A sloping feed chute, 16 mm high and under 1 kg, is held in a saddle that is open below and has a roof over all but its upper end, and this part closes the saddle there so that the chute cannot lift or rattle. Two M5 set screws in the left leg, 14 mm below the legs' tops, press the chute against the right leg. Measured across the chute from the saddle's outer left side, the legs run from 0 to 15.5 mm and from 30.8 to 53 mm, their tops are level with the chute's top, and each has an M4 thread 10 mm deep, at 7 and at 43 mm. Along the slope there are 16 mm between the saddle's own roof and its upper end, across it there is room to 70 mm, and ten a year are needed.

Because chute and legs are level, a straight bar across them is enough. It is 14 mm wide, which leaves 2 mm to the saddle's roof, and 8 mm thick.

Two M4 cap screws go through 4.5 mm clearance holes, 36 mm apart. Their heads sit in counterbores 3.5 mm deep, so 4.5 mm of metal remains under them and a 12 mm screw reaches 7.5 mm into the thread. The chute's weight hangs on the set screws, and the bar feels it only if a knock throws the chute upward: about 10 N in the middle of a 36 mm span gives 90 N mm on a section of 149 mm³, well under 1 MPa. The set screws load the bar more, because they spread the legs. At 0.1 N m each presses with about 100 N, which holds the chute by friction several times over. Together that is 200 N, 18 mm below the bar's middle, or 3600 N mm. Even without the roof's help this gives 50 MPa at the counterbores, where the section is 72 mm³, against a yield strength of about 240 MPa. Tightened hard, the set screws could bend bar and roof, so they get no more than 0.1 N m, and thread locker, because screws as loose as that would back out beside a vibrating feeder. The thickness comes from the screw heads, not from strength.

The bar is 65 mm long and runs 12 mm past the right leg. It is milled from 6061-T6 bar, with both holes sunk from the same side.

CAD program (build123d, mm):

```python
"""Chute strap. x = 57 is the saddle's outer left side, z = 0 the tops of its legs; y runs along the slope, from the bar's middle."""

from math import radians, tan
from build123d import *

CLEAR = {2: 2.4, 3: 3.4, 4: 4.5, 5: 5.5, 6: 6.6, 8: 9, 10: 11, 12: 13.5}
COUNTERBORE = {4: 8, 5: 10, 6: 11}
DRILL_POINT = 118
CLAMP_X = (57, 110)
STRAP, STRAP_SCREW_X = (65, 14, 8), (64, 100)
Z = Vector(0, 0, 1)
DOWN = (Align.CENTER, Align.CENTER, Align.MAX)


def facing(point, way):
    """A place at point, with its z along way."""
    return Location(Plane(origin=point, z_dir=way))


def block(xs, ys, zs, mode=Mode.ADD):
    with Locations((min(xs), min(ys), min(zs))):
        Box(abs(xs[1] - xs[0]), abs(ys[1] - ys[0]), abs(zs[1] - zs[0]), align=Align.MIN, mode=mode)


def drilled(d, depth, points, out=Z, point=False):
    """Holes into a face that looks along out; a blind one ends in the drill's point."""
    with Locations(*[facing(p, out) for p in points]):
        Cylinder(d / 2, depth, align=DOWN, mode=Mode.SUBTRACT)
        if point:
            with Locations((0, 0, -depth)):
                Cone(0, d / 2, d / 2 / tan(radians(DRILL_POINT / 2)), align=DOWN, mode=Mode.SUBTRACT)


def counterbored(m, sink, depth, points, out=Z):
    drilled(CLEAR[m], depth, points, out)
    drilled(COUNTERBORE[m], sink, points, out)


def both(half):
    return -half, half


with BuildPart() as strap:
    block((CLAMP_X[0], CLAMP_X[0] + STRAP[0]), both(STRAP[1] / 2), (0, STRAP[2]))
    counterbored(4, 3.5, STRAP[2], [(x, 0, STRAP[2]) for x in STRAP_SCREW_X])

result = strap.part
```
